Pressing this part frees a centrifuge's lid; the closing lid must push it back unaided. Datum: spindle axis and bench, y rearward, z up, mm.

- Slides 3 along y in a front opening 28.6 x 7.2 centred at z 18, in a wall 2 thick, of outside radius 75.
- A slot 3.6 wide guides it at y -45. A fixed stop stands at y -36, z 18.
- A spring, 6 outside, pushes it forward with 4.1 N from y -45; it is 15 long at rest.
- The lid's tabs at x ±19 have inner faces at radius 69.5 and windows 5 wide, z 33.3 to 39.5. Hold them until pressed.
- A switch lever's free tip lies at (19, -51.3, 33.1). Pressing the tip down 0.8 cuts the motor, which must happen before the lid is free.
- Withstands a 20 N push.
- Gloved fingers, ethanol wipes.
- Yearly need: 30,000.

Button, hooks, rod and cam all move together, so they are one polycarbonate injection moulding. It is pulled along its own stroke and has no undercut.

The hooks reach radius 71.4, which is 1.9 mm into the windows, and have flat undersides at z 33.8, so an upward pull cannot open them. Their tops slope at 22° to the vertical; the descending tabs run down these ramps and push the latch back.

The cam has a 45° face. It presses the lever down as fast as the latch moves, so the switch opens after 0.8 mm, with 1.1 mm of hook still engaged.

The 3.4 mm rod carries the spring and is 21 mm long, so that it meets the stop after 3 mm. At its thin end 20 N makes 20 / 6.9 = 3 MPa. A flange behind the button rests on the wall at the other end of travel. Two pockets hollow the button to walls of 1.5 to 2 mm, or 2.7 mm where the flange thickens them, with a 3.4 mm web between them in line with the rod.

The part in CadQuery (millimetres):

```python
"""Latch."""

from math import cos, radians, sin, tan
import cadquery as cq

SIDES = (-1, 1)
WALL = 2
SKIRT_R, SKIRT_Z = 75, 6
RIM_R, RIM_Z = 73, 52.5
WAIST = (74.4, 30)
TAB_X = 19
TABS = (-TAB_X, TAB_X)
CATCH_Z = 33.3
BUTTON_W, BUTTON_H, BUTTON_Z, BUTTON_Y, BUTTON_R = 28.4, 7, 18, -77.5, 40
LATCH_Y, STEM_W, YOKE_W = -60, 16, 7  # back of the latch
HOOK_R, HOOK_W, HOOK_Z, HOOK_TOP, HOOK_RAMP = 71.4, 3.4, CATCH_Z + 0.5, 39, 22  # the hooks catch 1.9 deep
ROD_D, ROD_L = 3.4, 21  # guide rod
ARM_Z = 30.5
SWITCH_X = 19
SWITCH_Y = -41
LEVER_L = 15
LEVER_Y = 4.5
LEVER_FREE = 10
PIVOT_Y = SWITCH_Y + LEVER_Y


def drafted(plane, width, height, depth, taper=0.6, radius=0):
    """A block that stands on a plane and narrows away from it."""
    section = cq.Sketch().rect(width, height)
    if radius:
        section = section.vertices().fillet(radius)
    return cq.Workplane(plane).placeSketch(section).extrude(depth, taper=taper)


def forward(x, y, z):
    return cq.Plane((x, y, z), (1, 0, 0), (0, -1, 0))


def button_face(radius):
    return cq.Workplane("XY", origin=(0, BUTTON_Y + BUTTON_R, 0)).circle(radius).extrude(RIM_Z)


def case(inset):
    """The housing's form, inset from its skin."""
    return (
        cq.Workplane("XZ")
        .moveTo(0, SKIRT_Z)
        .lineTo(SKIRT_R - inset, SKIRT_Z)
        .threePointArc((WAIST[0] - inset, WAIST[1]), (RIM_R - inset, RIM_Z + 1))
        .lineTo(0, RIM_Z + 1)
        .close()
        .revolve(360, (0, 0, 0), (0, 1, 0))
    )


def button_cores():
    width = (BUTTON_W - ROD_D) / 2 - 1.5
    face = button_face(BUTTON_R - WALL)
    return [
        drafted(forward(s * (ROD_D + width) / 2, LATCH_Y, BUTTON_Z), width, BUTTON_H - 3, 20, radius=0.8).intersect(face)
        for s in SIDES
    ]


hook_form = (
    cq.Workplane("XZ")
    .polyline([
        (0, HOOK_Z - 1),
        (HOOK_R, HOOK_Z - 1),
        (HOOK_R, HOOK_Z + 0.5),
        (HOOK_R - 5 * tan(radians(HOOK_RAMP)), HOOK_Z + 5.5),
        (0, HOOK_Z + 5.5),
    ])
    .close()
    .revolve(360, (0, 0, 0), (0, 1, 0))
)
hooks = [
    drafted(forward(x, LATCH_Y, (HOOK_Z + HOOK_TOP) / 2), HOOK_W, HOOK_TOP - HOOK_Z, 12).intersect(hook_form)
    for x in TABS
]

# trips the latch switch 0.8 into the stroke, so that the motor runs only with the hooks home
tip = cq.Vector(
    SWITCH_X,
    PIVOT_Y - LEVER_L * cos(radians(LEVER_FREE)),
    ARM_Z + LEVER_L * sin(radians(LEVER_FREE)) + 0.15,
)
ramp = (
    cq.Workplane("YZ", origin=tip.toTuple())
    .polyline([(-10, -10), (10, -10), (10, 10)])
    .close()
    .extrude(5, both=True)
)
cam = drafted(
    cq.Plane((SWITCH_X, LATCH_Y, tip.z - 1.2), (1, 0, 0), (0, 1, 0)), 3, 5.6, tip.y + 0.5 - LATCH_Y
).cut(ramp)

outer, inner = TAB_X + YOKE_W / 2, TAB_X - YOKE_W / 2
half = [
    (BUTTON_W / 2 - 2, BUTTON_Z + 2.5),
    (outer, ARM_Z - 4),
    (outer, HOOK_TOP + 0.5),
    (inner, HOOK_TOP + 0.5),
    (inner - 2, ARM_Z - 1),
]
yoke = (
    cq.Workplane(forward(0, LATCH_Y, 0))
    .polyline(half + [(-x, z) for x, z in reversed(half)])
    .close()
    .extrude(3)
    .edges("|Y")
    .filter(lambda e: ARM_Z - 5 < e.Center().z < ARM_Z)
    .fillet(2)
)

latch = (
    drafted(forward(0, LATCH_Y, BUTTON_Z), BUTTON_W, BUTTON_H, 20, radius=2)
    .intersect(button_face(BUTTON_R))
    .faces("<Y")
    .edges()
    .fillet(0.8)
)
flange = drafted(forward(0, LATCH_Y, BUTTON_Z), STEM_W, BUTTON_H + 2.4, 15).intersect(case(WALL))  # rests on the wall
latch = latch.union(flange).union(yoke)
for part in [*hooks, cam]:
    latch = latch.union(part)
for core in button_cores():
    latch = latch.cut(core)
rod = cq.Solid.makeCone(
    ROD_D / 2, ROD_D / 2 - 0.22, ROD_L, cq.Vector(0, LATCH_Y, BUTTON_Z), cq.Vector(0, 1, 0)
)
latch = latch.union(cq.Workplane(obj=rod))

result = latch
```
